- Job: in a robot joint, support the far end of a rotating encoder hub from a fixed sheet carrier, and centre the encoder's reading head on the same axis.
- Datum: the carrier's lower face, z = 0, positive upwards.
- Carrier: 2 mm thick, with a 23 mm reamed hole.
- Reading head: lies under the carrier, 2.2 mm thick, bore 17.6 mm.
- Hub: journal 15 mm across, from z = −2.7 to 5. Below it sits a code ring 21 mm across, which turns.
- Bearing: 15 × 21 × 4 mm, flush with the journal's end. Only its outer ring may touch the fixed side.
- Screw heads on the carrier begin 14.1 mm from the axis; a circuit board lies at z = 7. A soft thermal pad, squeezed between carrier and board, begins 12.5 mm from the axis.
- Load: light, from the hub's run-out and the pull of cables.
- Clean, dry interior.
- 150 needed a year.

Bearing and reading head must share an axis that the 2 mm sheet cannot provide by itself. A small turned 6061 bush does it: the bearing's seat is cut first, then both pilots with the collet on the rim.

The lower pilot is 17.58 mm across and 1.6 mm long. It centres the head and stops 1.1 mm above the turning code ring. The middle one, 22.96 mm, fills the carrier's hole and is bonded there, as the load is too light to need screws.

Above the carrier a 24.6 mm rim rests on the sheet and sets the height. It leaves 1.8 mm to the nearest screw heads, and 0.2 mm to the thermal pad before that is squeezed. The pad may then bulge against the rim, which does no harm, as it is soft and both stand still; but the rim must not grow.

The seat is 20.99 mm for a light press on the 21 mm bearing. Its floor is relieved inside 19.4 mm by 0.2 mm, so only the outer ring bears. The 15.8 mm hole below clears the journal by 0.4 mm all round.

The model, in build123d:

```python
"""Steady housing. Holds the bearing at the encoder hub's end, and centres the encoder head on it. The carrier's lower face, the brief's z = 0, lies at z = 96 here."""

from build123d import *

SLIP = 0.02  # taken off a pilot
GLUE_GAP = 0.04
BEARING_PRESS = 0.01
MOTOR_TOP = 74
BRAKE_LENGTH = 12
BRAKE_TOP = MOTOR_TOP + BRAKE_LENGTH
STEADY_D = 21
STEADY_WIDTH = 4
STEADY_SHOULDER = 19.4
STEADY_Z = 97
STEADY_TOP = STEADY_Z + STEADY_WIDTH
STEADY_SEAT, STEADY_RIM, STEADY_HOLE, STEADY_PILOT = 23, 24.6, 15.8, 1.6
LONG_POST = 10
CARRIER_Z = BRAKE_TOP + LONG_POST
CARRIER_THICK = 2
CARRIER_TOP = CARRIER_Z + CARRIER_THICK
HEAD_BORE = 17.6


def chamfered(section):
    """The corners of a section given as (diameter, z) or (diameter, z, chamfer), as (radius, z)."""
    corners, out = [Vector(p[0] / 2, p[1]) for p in section], []
    for k, corner in enumerate(corners):
        if len(section[k]) < 3:
            out.append(corner)
        else:
            out += [corner + (other - corner).normalized() * section[k][2] for other in (corners[k - 1], corners[(k + 1) % len(corners)])]
    return [(p.X, p.Y) for p in out]


def half_section(section):
    with BuildSketch(Plane.XZ) as sketch:
        with BuildLine():
            Polyline(chamfered(section), close=True)
        make_face()
    return sketch.sketch


STEADY_HOUSING = [(STEADY_HOLE, CARRIER_Z - STEADY_PILOT), (HEAD_BORE - SLIP, CARRIER_Z - STEADY_PILOT, 0.3), (HEAD_BORE - SLIP, CARRIER_Z), (STEADY_SEAT - GLUE_GAP, CARRIER_Z, 0.3),
                  (STEADY_SEAT - GLUE_GAP, CARRIER_TOP), (STEADY_RIM, CARRIER_TOP), (STEADY_RIM, STEADY_TOP, 0.2), (STEADY_D - BEARING_PRESS, STEADY_TOP, 0.3), (STEADY_D - BEARING_PRESS, STEADY_Z),
                  (STEADY_SHOULDER, STEADY_Z), (STEADY_SHOULDER, STEADY_Z - 0.2), (STEADY_HOLE, STEADY_Z - 0.2)]

with BuildPart() as housing:
    revolve(half_section(STEADY_HOUSING), Axis.Z)

result = housing.part
```
